The tool axis of a robot is driven from behind the elbow through a long hollow forearm. This is the innermost drive shaft.

Distances are from the rear face of its driving gear.
- Gear: 20 mm bore with a 6 mm keyway, from 0 to 20 mm. Ball bearing 6204 (20 mm bore): 20 to 34 mm.
- Needle bearings without inner rings, for a 20 mm shaft: 170 to 186 mm and 1,445 to 1,461 mm. A 20 mm lip seal: 166 to 170 mm.
- Between the needle bearings it runs inside a tube with a 25 mm bore.
- Front socket: 20.04 mm bore with a 6 mm keyway, from 1,608 to 1,643 mm. The shaft must slide in it to take up length errors and let the tool end come off.
- Torque is 20 N m continuous, 57 N m peak; speed up to 2,000 rpm.
- 60 a year.

A shaft this long and thin is settled by whirling, not strength. At 57 N m a 20 mm section sees 36 MPa of shear. With 1,275 mm between the needle bearings, a solid 21 mm bar would whirl at about 1,570 rpm if it merely rested in them, and at 3,570 if clamped. The gear's bearing and the front socket hold the ends beyond, so the truth lies between. I estimate 2,700 rpm, to be tested.

The bar is therefore left at its drawn 21 mm over the middle, with 2 mm of air in the tube. Only the ends, 199 mm at the front and 192 at the rear, are ground to 20.012 mm. The needles run on the shaft itself, so the steel is 42CrMo4, induction-hardened.

It is sawn to 1,638 mm, which leaves 5 mm in front for sliding. Each end has a 6 mm keyway: 28 mm long at the socket and 16 mm under the gear. There are no turned shoulders, so no long-bed lathe is needed.

Sharp sawn ends would cut the seal's lip and could nick the needle bearings as the shaft goes in. Each end therefore has a chamfer 1 mm deep at 20 degrees, so 2.7 mm long, ground along with the seats. That leaves 27 mm of full diameter in the front socket and 17 mm under the gear. The keyways' edges are broken by hand, since the rear one passes through the seal too.

CAD program (CadQuery, mm):

```python
"""J6 shaft, which drives the tool axis. It lies along z with its front toward -z; the rear face of its gear, from which the brief measures, is at z = 210."""

import math
import cadquery as cq

FOREARM = 1605  # above the elbow to the wrist centre
K5 = 0.012  # seats of bearings and gears on their shafts
LEAD = 1  # lead-in chamfers
LEAD_LENGTH = LEAD / math.tan(math.radians(20))  # those on the shaft's ends have 20 degrees, to spare the seal's lip and the needles
B6204_WIDTH = 14
HK2016_WIDTH = 16
KEY_WIDTH, KEY_SUNK = 6, 3.5  # DIN 6885, A with round ends; sunk: in the shaft
KEY_LENGTH, WHEEL_KEY_LENGTH = 28, 16
BEARING_FRONT = 176  # the locating bearing's front face, in the J5 wheel
J5_FRONT, J5_BACK = 220 - FOREARM, 174  # the ends of the J5 shaft, the tube round this one
STOCK, SEAT = 21, 20
FRONT, BACK = 177 - FOREARM, 210
NEEDLE_DEPTH = 150  # needle bearings so deep in the tubes hold the shaft inside almost as if it were clamped: J6 should whirl at about 2700 rpm, which is still to be tested, and runs at 2000 at most

WHEEL_FRONT = BEARING_FRONT + B6204_WIDTH
J6_NEEDLES = (J5_FRONT + NEEDLE_DEPTH - HK2016_WIDTH, J5_BACK - NEEDLE_DEPTH)
front_seat_end = J6_NEEDLES[0] + HK2016_WIDTH + 6
rear_seat_start = J6_NEEDLES[1] - 6
SHAFT_KEYS = (
    (KEY_LENGTH, FRONT + 4 + KEY_LENGTH / 2),
    (WHEEL_KEY_LENGTH, WHEEL_FRONT + WHEEL_KEY_LENGTH / 2 + 2),
)  # (length, middle)

r = (SEAT + K5) / 2
shaft = (
    cq.Workplane("YZ")
    .polyline([
        (0, FRONT),
        (r - LEAD, FRONT),
        (r, FRONT + LEAD_LENGTH),
        (r, front_seat_end),
        (STOCK / 2, front_seat_end),
        (STOCK / 2, rear_seat_start),
        (r, rear_seat_start),
        (r, BACK - LEAD_LENGTH),
        (r - LEAD, BACK),
        (0, BACK),
    ])
    .close()
    .revolve(360, (0, 0, 0), (0, 1, 0))
)

# the keyways' edges are broken by hand
for length, middle in SHAFT_KEYS:
    keyway = (
        cq.Workplane("YZ", origin=(SEAT / 2 - KEY_SUNK, 0, middle))
        .slot2D(length, KEY_WIDTH, 90)
        .extrude(KEY_SUNK + 1.5)
    )
    shaft = shaft.cut(keyway)

result = shaft
```
